Near the four corners of a quadcopter's body, posts hold the upper deck above the floor plate. This is that post.

- The faces that it separates are 30 mm apart.
- From below, an M3 screw enters by 5 mm. From above, an M3 screw enters by 6 mm.
- A plastic sleeve with a 5.5 mm bore slides over the post after it is fixed to the floor, so nothing may stand out beyond that bore.
- Axial load, push or pull: 40 N. This assumes that two posts share a 28 N deck load at 2.8 times its weight.
- Used outdoors, and taken apart for repairs.
- 1,600 a year.

A 30 mm post with a thread in each end is bar work, so I turn it from 6061-T6. That alloy machines easily and is ample here: the threaded section has about 12.6 mm², and 40 N puts only some 3 MPa in it.

The diameter is 5 mm. It leaves 1 mm of wall outside the M3 thread and slides into the 5.5 mm sleeve with 0.25 mm all round.

Each end is threaded 7.5 mm deep, so a screw entering 6 mm cannot run out of thread before it clamps. The tapping drill goes to 9.5 mm, leaving room for the tap's lead and 11 mm of solid metal in the middle. Chamfers of 0.3 mm at the ends help the sleeve on. Both ends are alike, so the post cannot be fitted upside down.

A smooth round post could turn with its screws, and once the sleeve is on, undoing the upper screw might loosen the lower one instead. So a fine straight knurl, of 0.6 mm pitch, runs round the middle 10 mm, where the metal is solid. Rolling it raises the metal, so I first turn that length down to 4.7 mm; the finished knurl may be no more than 5 mm across the crests, so that the sleeve still passes. Held by the knurl, the post takes its lower screw with threadlocker; the upper screw goes in dry, and so comes out first.

The model, in CadQuery:

```python
"""Long standoff."""

import math

import cadquery as cq

BAY_H = 30
POST_D, POST_THREAD, POST_DRILLED, POST_CHAMFER = 5, 7.5, 9.5, 0.3
POST_LONG = BAY_H
M3_TAP_DRILL = 2.5
POST_KNURL, KNURL_GROOVES, KNURL_CUT = 10, 26, 0.35  # 0.6 pitch; its crests stay within POST_D
length = POST_LONG

post = cq.Workplane("XY").circle(POST_D / 2).extrude(length).edges("%CIRCLE").chamfer(POST_CHAMFER)
for end in (">Z", "<Z"):
    post = post.faces(end).workplane().cboreHole(M3_TAP_DRILL, 3, POST_THREAD, POST_DRILLED)  # M3

# the knurl holds the post while its lower screw is locked in
knurl = (
    cq.Workplane("XY", origin=(0, 0, (length - POST_KNURL) / 2))
    .polarArray(POST_D / 2, 0, 360, KNURL_GROOVES)
    .polygon(4, KNURL_CUT * math.sqrt(2))
    .extrude(POST_KNURL)
)

result = post.cut(knurl)
```
